A rover's rear wheels sit directly on their gear motors, and this piece joins shaft to wheel. Measured outward from the gearbox face, the 6 mm steel shaft is 21 mm long, with a flat over its last 12 mm that leaves 5.5 mm across; a fixed 12 mm boss surrounds its first 6 mm. The wheel's web must seat 27 mm from the gearbox face. Its hub has a 12.2 mm hexagon socket, 5 mm deep, and is clamped by an M4 screw that reaches 5.5 mm past the web's seat. The motor stalls at 0.65 N m in either direction, and the ground is dusty and sometimes damp. Students must be able to take the wheel and this piece off with a hex key. We need 40 a year.

The length comes from the two fixed faces: 20.5 mm reaches from the wheel's seat to 0.5 mm short of the motor's boss. Brass C360 turns quickly, takes clean threads and doesn't rust onto the steel shaft.

I start from 13.5 mm diameter and mill a 12 mm hexagon on the last 5 mm. Full corners would measure 13.9 mm, so the round just trims them.

The 6 mm bore is 15 mm deep, 0.5 mm more than the shaft enters. The remaining 5.5 mm is tapped M4 and gives the wheel screw 1.4 diameters of thread.

A cross hole for an M4 set screw sits 8 mm from the inner end, near the middle of the shaft's flat. At stall, the screw's point, 2.5 mm across by ISO 4026, bears on the flat with about 0.65 / 0.00125 = 520 N. From the flat to the outside is 4.25 mm, so a 4 mm long screw sits just below the surface.

CAD program (CadQuery, mm):

```python
"""Hex coupler. Its inner end lies on z = 0, 6.5 mm out from the gearbox face, and z points outward to the wheel."""

import math

import cadquery as cq

SHAFT_D = 6
HEX_AF, HEX_L, HEX_CORNERS = 12, 5, 13.5
COUPLER_L, COUPLER_BORE_L, SET_SCREW_AT = 20.5, 15, 8


def turned(profile):
    """A solid of revolution about z through (radius, z) corners."""
    return cq.Workplane("XZ").polyline(profile).close().revolve(360, (0, 0, 0), (0, 1, 0))


def wheel_hexagon(z):
    """What a mill takes off a round to leave the 12 mm wheel hexagon above z."""
    return (
        cq.Workplane("XY", origin=(0, 0, z))
        .circle(HEX_CORNERS)
        .polygon(6, HEX_AF / math.cos(math.pi / 6))
        .extrude(HEX_L)
    )


coupler = (
    cq.Workplane("XY")
    .circle(HEX_CORNERS / 2)
    .extrude(COUPLER_L)
    .edges("%CIRCLE")
    .chamfer(0.5)
    .cut(wheel_hexagon(COUPLER_L - HEX_L))
    .cut(turned([(0, 0), (SHAFT_D / 2 + 0.4, 0), (SHAFT_D / 2, 0.4), (SHAFT_D / 2, COUPLER_BORE_L), (0, COUPLER_BORE_L)]))
    .cut(cq.Workplane("XY").circle(2).extrude(COUPLER_L))  # M4 for the wheel screw
    .cut(cq.Workplane("XZ", origin=(0, 0, SET_SCREW_AT)).circle(2).extrude(-HEX_CORNERS))  # M4 for the set screw
)

result = coupler
```
